Where a 40 mm arm tube leaves a drone's body, rain, spray and wash water must stay out. The tube passes through a 48 mm hole that is shared by an upper and a lower plastic shell, parted at the tube's axis. Taking the shell's outer face at that axis as zero, the leaning walls lie between 0 and 3.5 mm inward. A metal seat begins 14 mm inward and a hose clip 12.5 mm outward. The tube doesn't turn but trembles in flight, and the part can be slid on over the tube's open end before the shells close. We need 4,000 a year, to last outdoors among crop chemicals.

Since the shells close round the tube from above and below, the seal can be a one-piece ring with a groove that both shells enter. It needs no split and no glue.

EPDM stands weather and water-based sprays. The shape is undercut, so it is pressed in a split mould round a mandrel and stretched off.

The gap between tube and hole is 4 mm. The ring's wall there is 4.9 mm, from a 38.8 mm bore to a 48.6 mm groove, so it is squeezed by 18%. The groove is 3.7 mm wide to take in the walls' lean.

The outer lip is 56 mm across and covers the hole's edge by 4 mm. The inner one is 52 mm. Outside, the lip slopes down to a thin collar on the tube, so water runs off. The ring is 12.7 mm long and clears both seat and clip.

CAD program (OpenSCAD, mm):

```openscad
// Arm seal. X runs out along the tube from the drone's centre; the shell's outer face, the brief's zero, is at x = 162.

$fn = 96;

WALL = 2;
CORNER_R = 162;  // centre to the flat that an arm passes through
SEAL_HOLE = 48;
SEAL_BORE = 38.8;

// Revolves (radius, height) corners about the arm's axis.
module turned(points) {
    rotate([90, 0, 90])
        rotate_extrude()
            polygon(points);
}

bore = SEAL_BORE / 2;
groove = SEAL_HOLE / 2 + 0.3;
rim = SEAL_HOLE / 2 + 4;
inner = CORNER_R - WALL - 1.6;
outer = CORNER_R + 0.1;

turned([
    [bore, inner - 2],
    [rim - 2, inner - 2],
    [rim - 2, inner],
    [groove, inner],
    [groove, outer],
    [rim, outer],
    [rim, outer + 1.5],
    [bore + 2.5, outer + 3.5],
    [bore + 2, outer + 7],
    [bore, outer + 7]
]);
```
